- Houses the circuit board that drives a drone's six canister releases. It hangs under a sheet-metal floor.
- Datum: the floor's underside, at the box's centre.
- Board: 80 by 76 by 1.6 mm, with holes on a 70 by 66 mm grid for 2.9 mm tapping screws; plugs go in from above.
- Tapping screws, 4.2 mm, come down through the floor at x = ±47, y = ±37.
- An M16 panel socket faces +x at y = 0, z = -18. A 4 mm lead from the next box comes in from -x at y = 3.5, z = -18.
- Neighbours: a box wall at x = -69, a cover at y = +63, a rail 78 mm below the floor.
- 12 V, 2 A; little heat. Spray and condensation.
- 60 a year.

At 12 V and 2 A the board needs no metal case to cool it, so I sinter a PA12 tub with 2 mm walls; 60 a year won't carry a mould. The floor above serves as its lid.

It measures 106 by 100 by 48 mm and stays clear of all three neighbours. Four 11 mm bosses take the floor's screws. They leave 83 mm between them lengthwise, so the 80 mm board passes down to its posts.

The posts are 8 mm thick and hold the board 10 mm off the bottom, out of any water. Above the board about 34 mm remain for plugs and bent leads. Both side openings are 16.3 mm: one seats the M16 socket, the other admits the lead. Left bare, the lead's opening lets spray in on the board: about 6 mm stays open all round the 4 mm lead. So I shut it with a closed rubber grommet for a 16 mm hole and a 2 mm wall, punched 3.5 mm to grip the lead; its lips cover the 0.3 mm of play. It is slipped on before the lead gets its plug. A 3 mm hole in the middle of the bottom drains condensation.

The model, in build123d:

```python
"""Release box."""

from build123d import *

TAPPING_PILOT = 3.3
COVER_WALL = 2
CABLE_WAY_D = 16
POD_R = 8
FIN_DEPTH = 7
POWER_BOARD_Y = 3.5
RELEASE_BOX, RELEASE_BOX_AT = (106, 100, 48), (98, -125)
RELEASE_BOARD_HOLES = (70, 66)
RELEASE_SCREWS = (94, 88)
BOARD_POST_D = 8
BOARD_POST_H = 10
BOX_WAY_Z = -18
DRAIN_D = 3
LINK_SOCKET = (52.5, 0)
HANGING = (Align.CENTER, Align.CENTER, Align.MAX)


def grid(length, width):
    """The corners of a rectangle about the origin."""
    return [(x * length / 2, y * width / 2) for x in (-1, 1) for y in (-1, 1)]


def facing(origin, normal):
    """The place of a screw or hole on the face with that outward normal."""
    return Location(Plane(origin, z_dir=normal))


def shifted(points, by):
    return [(x + by[0], y + by[1]) for x, y in points]


RELEASE_BOX_SCREWS = shifted(grid(RELEASE_SCREWS[0], RELEASE_SCREWS[1] - 2 * FIN_DEPTH), RELEASE_BOX_AT)


def printed_tub(size, screws):
    """An open tub that hangs from z = 0, with bosses for screws that come down through the cradle's floor."""
    length, width, depth = size
    with BuildPart() as tub:
        with BuildSketch():
            RectangleRounded(length, width, POD_R)
        extrude(amount=-depth)
        fillet(tub.edges().group_by(Axis.Z)[0], 2 * COVER_WALL)
        offset(amount=-COVER_WALL, openings=tub.faces().sort_by(Axis.Z)[-1])
        with Locations(*screws):
            Cylinder(5.5, 18, align=HANGING)
            Hole(TAPPING_PILOT / 2, 14)
    return tub.part


RELEASE_BOARD_Z = COVER_WALL - RELEASE_BOX[2] + BOARD_POST_H
BOX_LINK_Y = POWER_BOARD_Y + LINK_SOCKET[1]  # the way from the power box to the release box

with BuildPart() as box:
    add(printed_tub(RELEASE_BOX, shifted(RELEASE_BOX_SCREWS, (-RELEASE_BOX_AT[0], -RELEASE_BOX_AT[1]))))
    with Locations(*[(x, y, RELEASE_BOARD_Z) for x, y in grid(*RELEASE_BOARD_HOLES)]):
        Cylinder(BOARD_POST_D / 2, BOARD_POST_H + 1, align=HANGING)
        Hole(2.3 / 2, BOARD_POST_H - 1)
    with Locations(facing((-RELEASE_BOX[0] / 2, BOX_LINK_Y, BOX_WAY_Z), (-1, 0, 0)), facing((RELEASE_BOX[0] / 2, 0, BOX_WAY_Z), (1, 0, 0))):
        Hole(CABLE_WAY_D / 2 + 0.15, 2 * COVER_WALL)  # for the lead's rubber grommet, and for the socket
    Hole(DRAIN_D / 2)

result = box.part
```
